This is the middle of a robot's forearm. It carries the roll gear, its motor and belt, with a harness down the middle.

Datum: the roll axis at the rear joint face; x forward, y right, z up.

- Rear: four M5 threads in the elbow at y ±42.5, z −37 and +35; 6 mm dowels at (24, 44) and (0, −61). Outline flush: y −57 to 56, z −68 to 51. Here and in front, the four sides bow out 1 mm more.
- Front face at x 180: y −57 to 52, z −55 to 51. The wrist fork turns 1 mm ahead of it. A 6 mm mastering key, pushed in from below at y 20, bridges the two, in a slot 3 mm deep in each that runs up to a round end at z −48.
- Gear flange 95 mm, seated at x 143 from the front: twelve M3 on 84 mm, a 4 mm dowel on the same circle at (42, 0), pilot 74 mm. Seal 80 × 96 × 8 ahead of it.
- Motor plate seat at x 98, facing rear: M4 at (−7, −41) and (−7, 39). Belt and motor plate screws must be reachable from the right.
- On top, at x 106.5: two M5 for users, 50 mm apart.

Loads: 204 N·m bending, 56 N·m twist. IP40. 1,500 a year.

The outline tapers and the inside holds walls, ribs and lugs, so this is a sand casting with a core, in A356 aged to T6. It is milled from four sides and painted with its fits masked.

Walls are 4 mm. Even leaving out the whole right side, where the hatch is, 204 N·m gives under 10 MPa, so casting and stiffness set the wall, not strength.

A 12 mm wall near the front carries the gear, whose seat and the seal's share one 96 mm bore. Behind it, two ribs carry the motor plate and leave 33 mm for the gear's rear end, which takes 19.5 mm, and the belt. The open rear end lets motor and plate in. A hatch of 88 × 56 mm on the right opens on the belt and the motor plate's screws.

The elbow screws sit on 12 mm lugs inside the rear corners. They are driven from the front, through 9.5 mm holes that rubber plugs close. One dowel hole is round and the other a slot, so the two don't fight.

CAD program (FreeCAD, mm):

```python
"""Forearm tube.

The origin lies on the elbow axis, 108 mm behind the rear joint face and 20 mm below the roll axis (J4).
x points rearward, against the brief's; y is right and z up.
"""

import math
import FreeCAD as App
import Part
from FreeCAD import Vector


def ring(d, count, start=0, at=(0, 0)):
    """Points on a bolt circle."""
    return [(at[0] + d / 2 * math.cos(a), at[1] + d / 2 * math.sin(a)) for a in (math.radians(start + 360 * k / count) for k in range(count))]


def grid(us, vs):
    return [(u, v) for u in us for v in vs]


def pair(middle, pitch):
    return middle - pitch / 2, middle + pitch / 2


J4_RISE = 20
J4_AT = (0, J4_RISE)
SEAM = 0.5  # round the hatch's lid
STOCK = 2  # on cast faces that are machined
LEAD_IN = 0.5
DOWEL_SLOT = (0.6, 0.02)  # a dowel that only clocks a piece stands in a slot this much longer and wider
PITCH = {3: 0.5, 4: 0.7, 5: 0.8}  # ISO 261
CLEAR = {5: 5.5}  # ISO 273
SEAL_OD = 96
GEAR_PCD, GEAR_COUNT, GEAR_SPIGOT, GEAR_DEPTH = 84, 12, 74, 25.5
GEAR_PIN = 4  # one dowel clocks the housing
ZERO_KEY = (6, 3)

TUBE_X = (-288, -108)
FOREARM_ROWS = [(TUBE_X[0] - STOCK, -57, 52, -35, 71, 14, 8, 14, 10), (-200, -57, 54, -39, 71, 15, 9, 14, 12), (-140, -57, 55, -43, 71, 16, 10, 14, 13),
                (TUBE_X[1], -57, 56, -48, 71, 17, 10, 14, 14), (-70, -57, 56, -60, 71, 18, 10, 14, 19), (-35, -57, 56, -69, 71, 12, 6, 9, 8), (0, -57, 56, -71, 71, 2, 2, 2, 2)]
FOREARM_CROWN, FOREARM_WALL = 1, 4.5
TOP_PAD = (-214.5, 50, 11)  # x, pitch and depth of two M5 holes
TOP_PAD_W, TOP_PAD_Z = 15, 73
TUBE_SCREWS, TUBE_DOWELS, TUBE_FLANGE, TUBE_ACCESS_D = grid(pair(0, 85), (-17, 55)), [(24, 64), (0, -41)], 12, 9.5
J4_SEAT = -251
J4_WALL_X = -239
J4_PLATE_X = -206
J4_PLATE_SCREWS = grid([-7], (-21, 59))
TUBE_HATCH, TUBE_LID, TUBE_LID_Y = (-226, -138, -9, 47), (-236, -128, -13, 51), 52
TUBE_LID_SCREWS = grid((-231, -133), (0, 38))
TUBE_PLUG_HEAD, J4_ZERO = (11.5, 1.5), (20, -58)  # the key's slot is measured from J4

AXES = {"X": Vector(1, 0, 0), "Y": Vector(0, 1, 0), "Z": Vector(0, 0, 1)}
TURNS = {"X": App.Rotation(Vector(1, 1, 1), 120), "Y": App.Rotation(Vector(1, 0, 0), 90), "Z": App.Rotation()}


def sign(way):
    return -1 if way[0] == "-" else 1


def spot(axis, at, point):
    """A point on the plane square to an axis, given as (y, z) for X, (x, z) for Y and (x, y) for Z."""
    u, v = point
    return {"X": Vector(at, u, v), "Y": Vector(u, at, v), "Z": Vector(u, v, at)}[axis]


def rect(u0, u1, v0, v1, radius=0, grow=0):
    u0, u1, v0, v1 = u0 - grow, u1 + grow, v0 - grow, v1 + grow
    if not radius:
        return Part.Face(Part.makePolygon([Vector(u0, v0, 0), Vector(u1, v0, 0), Vector(u1, v1, 0), Vector(u0, v1, 0), Vector(u0, v0, 0)]))
    centres = [(u1 - radius, v1 - radius), (u0 + radius, v1 - radius), (u0 + radius, v0 + radius), (u1 - radius, v0 + radius)]
    arcs = [Part.makeCircle(radius, Vector(u, v, 0), Vector(0, 0, 1), 90 * k, 90 * k + 90) for k, (u, v) in enumerate(centres)]
    edges = []
    for arc, following in zip(arcs, arcs[1:] + arcs[:1]):
        edges += [arc, Part.LineSegment(arc.Vertexes[-1].Point, following.Vertexes[0].Point).toShape()]
    return Part.Face(Part.Wire(edges))


def slot(length, width, point, turn=0):
    h, r = (length - width) / 2, width / 2
    edges = [Part.Arc(Vector(h, -r, 0), Vector(h + r, 0, 0), Vector(h, r, 0)).toShape(),
             Part.LineSegment(Vector(h, r, 0), Vector(-h, r, 0)).toShape(),
             Part.Arc(Vector(-h, r, 0), Vector(-h - r, 0, 0), Vector(-h, -r, 0)).toShape(),
             Part.LineSegment(Vector(-h, -r, 0), Vector(h, -r, 0)).toShape()]
    face = Part.Face(Part.Wire(edges))
    face.rotate(Vector(0, 0, 0), Vector(0, 0, 1), turn)
    face.translate(Vector(point[0], point[1], 0))
    return face


def pad(axis, start, end, face):
    """Extrudes a face between two places on an axis."""
    placed = face.transformed(App.Placement(AXES[axis] * start, TURNS[axis]).toMatrix())
    return placed.extrude(AXES[axis] * (end - start))


def drilled(axis, start, end, d, points):
    """Cylinders between two places on an axis."""
    return [Part.makeCylinder(d / 2, abs(end - start), spot(axis, min(start, end), p), AXES[axis]) for p in points]


def seat(way, top, bottom, d, point):
    """A bore with a lead-in."""
    axis, lead_end = way[-1], top - sign(way) * LEAD_IN
    lead = Part.makeCone(d / 2 + LEAD_IN, d / 2, LEAD_IN, spot(axis, top, point), AXES[axis] * -sign(way))
    return [lead] + drilled(axis, lead_end, bottom, d, [point])


def reamed(way, top, depth, d, points):
    axis, s = way[-1], sign(way)
    return drilled(axis, top, top - s * depth, d, points) + drilled(axis, top, top - s * (depth + 1), d - 0.2, points)


def tapped(way, top, depth, d, points):
    axis, s = way[-1], sign(way)
    return drilled(axis, top, top - s * depth, d, points) + drilled(axis, top, top - s * (depth + 2 * PITCH[d]), d - PITCH[d], points)


def outline(x, corners):
    """A closed outline through corners (y, z, blend, crown), anticlockwise: each side is an arc with that crown, each corner is blended."""
    sides = []
    for (u0, v0, blend0, crown), (u1, v1, blend1, _) in zip(corners, corners[1:] + corners[:1]):
        a, b = Vector(x, u0, v0), Vector(x, u1, v1)
        if crown:
            out = (b - a).cross(Vector(1, 0, 0)).normalize()
            side = Part.Arc(a, (a + b) * 0.5 + out * crown, b).toShape()
        else:
            side = Part.LineSegment(a, b).toShape()
        for distance in (blend0, side.Length - blend1):
            t = side.getParameterByLength(distance)
            sides.append((side.valueAt(t), side.tangentAt(t)))
    edges = []
    for (a, way_a), (b, way_b) in zip(sides, sides[1:] + sides[:1]):
        handle = (b - a).Length / (3 * math.cos(way_a.getAngle(way_b) / 4) ** 2)
        curve = Part.BezierCurve()
        curve.setPoles([a, a + way_a * handle, b - way_b * handle, b])
        edges.append(curve.toShape())
    return Part.Wire(edges)


def even(rows, count):
    """Rows at even steps, on curves that pass through the given ones without overshoot, and run level into the last."""
    steps = [b[0] - a[0] for a, b in zip(rows, rows[1:])]
    rates = [[(v - u) / h for u, v in zip(a[1:], b[1:])] for a, b, h in zip(rows, rows[1:], steps)]
    slopes = [rates[0], *([2 * p * q / (p + q) if p * q > 0 else 0 for p, q in zip(a, b)] for a, b in zip(rates, rates[1:])), [0] * len(rates[0])]
    out = []
    for i in range(count):
        s = rows[0][0] + i * sum(steps) / (count - 1)
        k = max(j for j in range(len(steps)) if rows[j][0] <= s)
        t, h = (s - rows[k][0]) / steps[k], steps[k]
        out.append((s, *((1 + 2 * t) * (1 - t) ** 2 * a + t * (1 - t) ** 2 * h * p + t * t * (3 - 2 * t) * b + t * t * (t - 1) * h * q
                         for a, b, p, q in zip(rows[k][1:], rows[k + 1][1:], slopes[k], slopes[k + 1]))))
    return out


def bevelled(row, wall, crown):
    """A forearm section: a slightly crowned rectangle with four bevels."""
    x, y0, y1, z0, z1, top_w, top_h, low_w, low_h = row
    y0, y1, z0, z1, blend = y0 + wall, y1 - wall, z0 + wall, z1 - wall, top_w / 12
    return outline(x, [(y0 + low_w, z0, blend, crown), (y1 - low_w, z0, blend, 0), (y1, z0 + low_h, blend, crown), (y1, z1 - top_h, blend, 0),
                       (y1 - top_w, z1, blend, crown), (y0 + top_w, z1, blend, 0), (y0, z1 - top_h, blend, crown), (y0, z0 + low_h, blend, 0)])


def forearm_skin(x0, x1, wall=0):
    """The forearm's shape between two places on x."""
    sections = [bevelled(row, wall, FOREARM_CROWN) for row in even(FOREARM_ROWS, 16)]
    skin = Part.makeLoft(sections, True, False, False, 8)
    return skin.common(Part.makeBox(x1 - x0, 1400, 1400, Vector(x0, -700, -700)))


def top_pad():
    x, pitch, _ = TOP_PAD
    wires = [slot(pitch + TOP_PAD_W + grow, TOP_PAD_W + grow, (x, 0), 90).translated(Vector(0, 0, z)).OuterWire
             for z, grow in ((TOP_PAD_Z - 9, 2), (TOP_PAD_Z + STOCK, -0.5))]
    return Part.makeLoft(wires, True, True)


def forearm_tube_casting():
    return forearm_skin(-400, TUBE_X[1] + STOCK).fuse(top_pad()).removeSplitter()


def forearm_tube_core():
    core = forearm_skin(J4_WALL_X, TUBE_X[1] + 20, FOREARM_WALL - 0.5)
    lugs = [rect(*sorted((y - math.copysign(6.5, y), 2 * y)), *sorted((z - math.copysign(6.5, z), z + math.copysign(40, z))), 6) for y, z in TUBE_SCREWS]
    lugs += [slot(24, 13, (y, z + math.copysign(6, z)), 90) for y, z in TUBE_DOWELS]
    walls = [pad("X", TUBE_X[1] - TUBE_FLANGE - STOCK, TUBE_X[1] + 30, lug) for lug in lugs]
    walls += [pad("X", J4_WALL_X - 5, J4_PLATE_X + STOCK, rib) for rib in (rect(-32, 32, 53, 80, 4), rect(-16, 2, -50, -15, 4))]  # ribs for the motor plate
    walls.append(pad("Y", TUBE_LID_Y - 3.5, 70, rect(J4_WALL_X - 9, *TUBE_LID[1:], 6, grow=3)))  # frame of the hatch
    walls += [pad("Y", TUBE_LID_Y - 6, 70, slot(20, 11, p)) for p in TUBE_LID_SCREWS]
    core = core.cut(walls)
    openings = [pad("Y", 35, 78, rect(*TUBE_HATCH, 8))]
    openings += drilled("X", TUBE_X[0] - 25, J4_SEAT - STOCK, SEAL_OD - 2 * STOCK, [J4_AT])
    openings += drilled("X", J4_SEAT - 5, J4_WALL_X, GEAR_SPIGOT - 2 * STOCK, [J4_AT])
    openings += drilled("X", J4_WALL_X, J4_SEAT + GEAR_DEPTH + 2, GEAR_SPIGOT + 3, [J4_AT])
    return core.multiFuse(openings).removeSplitter()


def forearm_tube_cuts():
    # elbow joint
    cuts = [pad("X", TUBE_X[1], TUBE_X[1] + STOCK + 1, rect(-62, 62, -54, 76))]

    # two dowels: a reamed hole, and a slot that points at it
    (u0, v0), (u1, v1) = TUBE_DOWELS
    cuts += reamed("+X", TUBE_X[1], 8.5, 6, TUBE_DOWELS[:1])
    dowel_slot = slot(6 + DOWEL_SLOT[0], 6 + DOWEL_SLOT[1], (u1, v1), math.degrees(math.atan2(v1 - v0, u1 - u0)))
    cuts.append(pad("X", TUBE_X[1] - 8.5, TUBE_X[1], dowel_slot))

    # tube's screws and their seats
    cuts += drilled("X", TUBE_X[1], TUBE_X[1] - TUBE_FLANGE - STOCK, CLEAR[5], TUBE_SCREWS)
    cuts += drilled("X", TUBE_X[1] - TUBE_FLANGE, TUBE_X[1] - TUBE_FLANGE - 3, 30,
                    [(y - math.copysign(7.2, y), z - math.copysign(7.2, z)) for y, z in TUBE_SCREWS])

    # motor plate
    cuts.append(pad("X", J4_PLATE_X, J4_PLATE_X + STOCK, rect(-30, 16, -30, 66, 10.5)))
    cuts += tapped("+X", J4_PLATE_X, 8.5, 4, J4_PLATE_SCREWS)

    # front face
    cuts.append(pad("X", TUBE_X[0] - STOCK - 1, TUBE_X[0], rect(-62, 58, -40, 76)))

    # seal seat and gear seat, gear pilot
    cuts += seat("-X", TUBE_X[0], J4_SEAT, SEAL_OD, J4_AT)
    cuts += seat("-X", J4_SEAT, J4_WALL_X + 1, GEAR_SPIGOT, J4_AT)

    # way for the tube's screws, and seats of the plugs' heads
    cuts += drilled("X", TUBE_X[0], J4_WALL_X + 1, TUBE_ACCESS_D, TUBE_SCREWS)
    cuts += drilled("X", TUBE_X[0], TUBE_X[0] + TUBE_PLUG_HEAD[1], TUBE_PLUG_HEAD[0], TUBE_SCREWS)

    # half of the slot for a mastering key, open to the outside
    cuts.append(pad("X", TUBE_X[0], TUBE_X[0] + ZERO_KEY[1], slot(20, ZERO_KEY[0], (J4_ZERO[0], J4_RISE + J4_ZERO[1]), 90)))

    # gear and its dowel
    cuts += tapped("-X", J4_SEAT, 9, 3, ring(GEAR_PCD, GEAR_COUNT, 180 / GEAR_COUNT, J4_AT))
    cuts += reamed("-X", J4_SEAT, 5, GEAR_PIN, ring(GEAR_PCD, 1, 0, J4_AT))

    # lid
    cuts.append(pad("Y", TUBE_LID_Y, TUBE_LID_Y + 6, rect(*TUBE_LID, 5.5, grow=SEAM)))
    cuts += drilled("Y", TUBE_LID_Y, TUBE_LID_Y - 6, 3, TUBE_LID_SCREWS)

    # user pad
    x, pitch, depth = TOP_PAD
    cuts.append(pad("Z", TOP_PAD_Z, TOP_PAD_Z + STOCK + 1, rect(*pair(x, TOP_PAD_W), *pair(0, pitch + TOP_PAD_W), grow=2)))
    cuts += tapped("+Z", TOP_PAD_Z, depth, 5, grid([x], pair(0, pitch)))
    return cuts


casting = forearm_tube_casting()
core = forearm_tube_core()

result = casting.cut(core).cut(forearm_tube_cuts()).removeSplitter()
Part.show(result)
```
